A sealed bay holds drives, battery and electronics of a solar panel washing robot, in spray and dust. Make 200 a year. Datum: x from the centre plane, left positive; y backward, drive axle at 85; z from the glass.

1. Outer faces: sides x ±195, rear y 810. The rim, z 153.5, presses into a 14 mm lid gasket centred on a 388.5 × 775.5 rectangle.
2. Each side (y, z): gearbox at (85, 63.4), 40 pilot, four M5 at 45° on a 52 circle, 21 N m; M6 at (280, 95), (540, 95).
3. Left side: M12 breather (640, 110); M8 stud (397.5, 85), 150 N.
4. Rear (x, z): M6 (±148, 96), (−48, 108), (−8, 108); M12 glands (±172, 110); 22.5 button hole (105, 108).
5. Front: M12 glands (±172, 117); M20 socket (0, 102).
6. Floor (x, y): M12 drain (0, 515); M4 standoffs (±155; 145, 300, 475); M5 battery studs (±152, 635), 4.3 kg.
7. Stay 15 above the glass.

The bay must be watertight below its rim and carry many fittings at fixed places. One blank of 1.5 mm 5052 sheet does both: every hole is laser cut in the flat, four walls fold up, and only the corner seams need welding. Every screw and fitting that passes the sheet is bedded in sealant, since its hole would leak otherwise. 5052 takes the 1.5 mm inner bend radius and welds well. Powder coat protects it.

The floor lies 25 mm above the glass, which leaves 10 mm for the drain's head within the limit. The walls stand 128.5 mm high and end in a plain edge that sinks into the gasket, so no rim flange is needed.

Drive torque loads the side walls locally: 21 N m over four screws at 26 mm radius is 202 N each, or 202 / (5 × 1.5) = 27 MPa of bearing pressure. The sheet carries that without a thicker wall. Small reliefs at the floor's corners keep the folds from tearing and are filled when the seams are welded.

The model, in FreeCAD:

```python
"""Tub."""

import math
import FreeCAD as App
import Part
from FreeCAD import Vector

X, Y, Z = Vector(1, 0, 0), Vector(0, 1, 0), Vector(0, 0, 1)
SIDES = (1, -1)  # left, right
CLEAR = {3: 3.4, 4: 4.5, 5: 5.5, 6: 6.6, 8: 9.0, 10: 10.5, 12: 13}  # clearance holes
THIN, THIN_R = 1.5, 1.5
DECK = 135
FRONT = -18
TUB_X, TUB_Y0, TUB_Y1, TUB_Z0, TUB_Z1 = 195, 33, 810, 25, 153.5
TUB_SPACERS = ((280, 95), (540, 95))
TUB_BOLT = (148, 96)  # in the rear wall, one on each side
VENT_AT, DRAIN_AT = (640, 110), (0, 515)  # breather in the left wall and drain in the floor
BELT_PITCH = 10
WHEEL_TEETH = 36
BELT_LAND = 0.93
BELT_BACK = 2
TREAD = 5
PITCH_R = WHEEL_TEETH * BELT_PITCH / (2 * math.pi)
WHEEL_R = PITCH_R - BELT_LAND
AXLE_Z = WHEEL_R + BELT_BACK + TREAD
DRIVE_Y = 85
GEARBOX_PILOT = 40
GEARBOX_CIRCLE = 52
MOTOR_X = TUB_X - THIN
GLAND_X = 172
GLAND_Z = (117, 110)
GLAND_HOLE = 12.2
LID_OPEN = 100
HINGE_T = 5
HINGE_Y, HINGE_Z = FRONT - HINGE_T, DECK
LATCH_SPINDLE = -28
KEEPER_SCREWS = 40
KEEPER_SCREW_Z = 108
STRUT_OPEN = 485
STRUT_LID = (110, 142)
STRUT_Z = 85
STRUT_RAISED = App.Rotation(X, LID_OPEN).multVec(Vector(0, STRUT_LID[0] - HINGE_Y, STRUT_LID[1] - HINGE_Z)) + Vector(0, HINGE_Y, HINGE_Z)
STRUT_TUB = (STRUT_RAISED.y + math.sqrt(STRUT_OPEN**2 - (STRUT_RAISED.z - STRUT_Z) ** 2), STRUT_Z)
TRAY_X = 165
TRAY_Y0 = 135
TRAY_Y1 = 485
TRAY_SCREWS = [(s * (TRAY_X - 10), y) for s in SIDES for y in (TRAY_Y0 + 10, 300, TRAY_Y1 - 10)]
BATTERY_Y = 635
BATTERY_STUD_X = 152
FLOOR = TUB_Z0 + THIN
STOP_AT = (105, 108)
STOP_HOLE = 22.5
SOCKET_AT = (0, 102)
SOCKET_HOLE = 20.2


def block(x0, x1, y0, y1, z0, z1):
    return Part.makeBox(abs(x1 - x0), abs(y1 - y0), abs(z1 - z0), Vector(min(x0, x1), min(y0, y1), min(z0, z1)))


def holes(d, depth, way, *points):
    return [Part.makeCylinder(d / 2, depth, Vector(*p), way) for p in points]


def circle_of(d, count, start=0):
    return [App.Rotation(Z, start + 360 * k / count).multVec(X * (d / 2)) for k in range(count)]


def flange(a, b, out, up, height, t, r):
    """A square fold on the edge a to b of a flat's outer face, which runs toward out; it rises toward up, height over all."""
    a, b = Vector(*a), Vector(*b)
    centre = a + up * (r + t)
    middle = (out - up) * math.sqrt(0.5)
    outer = (a, centre + middle * (r + t), centre + out * (r + t), a + out * (r + t) + up * height)
    inner = (a + up * t, centre + middle * r, centre + out * r, a + out * r + up * height)
    section = Part.Wire([
        Part.Arc(*outer[:3]).toShape(),
        Part.LineSegment(outer[2], outer[3]).toShape(),
        Part.LineSegment(outer[3], inner[3]).toShape(),
        Part.LineSegment(inner[3], inner[2]).toShape(),
        Part.Arc(inner[2], inner[1], inner[0]).toShape(),
        Part.LineSegment(inner[0], outer[0]).toShape(),
    ])
    return Part.Face(section).extrude(b - a)


def motor_screws():
    return circle_of(GEARBOX_CIRCLE, 4, 45)


def keeper_screws():
    return [(LATCH_SPINDLE + s * KEEPER_SCREWS / 2, KEEPER_SCREW_Z) for s in SIDES]


def tub_bolts():
    return [(s * TUB_BOLT[0], TUB_BOLT[1]) for s in SIDES]


def rear_wall_holes(y, depth):
    """The holes in the rear wall."""
    return (
        holes(CLEAR[6], depth, Y, *[(x, y, z) for x, z in (*tub_bolts(), *keeper_screws())])
        + holes(GLAND_HOLE, depth, Y, *[(s * GLAND_X, y, GLAND_Z[1]) for s in SIDES])
        + holes(STOP_HOLE, depth, Y, (STOP_AT[0], y, STOP_AT[1]))
    )


bend, wall, relief, seam = THIN + THIN_R, TUB_Z1 - TUB_Z0, 1, 0.3  # the corner seams are TIG welded and the reliefs filled; the weld metal is left out
x, y0, y1 = TUB_X - bend, TUB_Y0 + bend, TUB_Y1 - bend

flanges = []
for s, y, out in ((1, y0, Y * -1), (-1, y1, Y)):
    flanges.append(flange((s * x, y0, TUB_Z0), (s * x, y1, TUB_Z0), X * s, Z, wall, THIN, THIN_R))
    flanges.append(flange((-x, y, TUB_Z0), (x, y, TUB_Z0), out, Z, wall, THIN, THIN_R))

reliefs, corners, cuts = [], [], []
for s in SIDES:
    for y, way in ((y0, 1), (y1, -1)):
        reliefs.append(block(s * (x - relief), s * TUB_X, y + way * relief, y - way * bend, TUB_Z0, TUB_Z0 + bend + relief))
        corners.append(block(s * MOTOR_X, s * TUB_X, y, y - way * (THIN_R - seam), TUB_Z0 + bend + relief, TUB_Z1))
        corners.append(block(s * x, s * (MOTOR_X - seam), y - way * THIN_R, y - way * bend, TUB_Z0 + bend + relief, TUB_Z1))
    face = s * MOTOR_X
    cuts += holes(GEARBOX_PILOT + 0.4, THIN, X * s, (face, DRIVE_Y, AXLE_Z))
    cuts += holes(CLEAR[5], THIN, X * s, *[(face, DRIVE_Y + p.x, AXLE_Z + p.y) for p in motor_screws()])
    cuts += holes(CLEAR[6], THIN, X * s, *[(face, *p) for p in TUB_SPACERS])
cuts += holes(CLEAR[8], THIN, X, (MOTOR_X, *STRUT_TUB))
cuts += holes(GLAND_HOLE, THIN, Y, *[(s * GLAND_X, TUB_Y0, GLAND_Z[0]) for s in SIDES])
cuts += holes(SOCKET_HOLE, THIN, Y, (SOCKET_AT[0], TUB_Y0, SOCKET_AT[1]))
cuts += holes(GLAND_HOLE, THIN, X, (MOTOR_X, *VENT_AT))
cuts += holes(GLAND_HOLE, THIN, Z, (*DRAIN_AT, TUB_Z0))
cuts += rear_wall_holes(TUB_Y1 - THIN, THIN)
cuts += holes(7.1, THIN, Z, *[(*p, TUB_Z0) for p in TRAY_SCREWS])  # clinch standoffs M4
cuts += holes(5, THIN, Z, *[(s * BATTERY_STUD_X, BATTERY_Y, TUB_Z0) for s in SIDES])  # clinch studs M5

tub = block(-x, x, y0, y1, TUB_Z0, FLOOR).multiFuse(flanges)
tub = tub.cut(reliefs).multiFuse(corners).removeSplitter()
tub = tub.cut(cuts)

result = tub
Part.show(result)
```
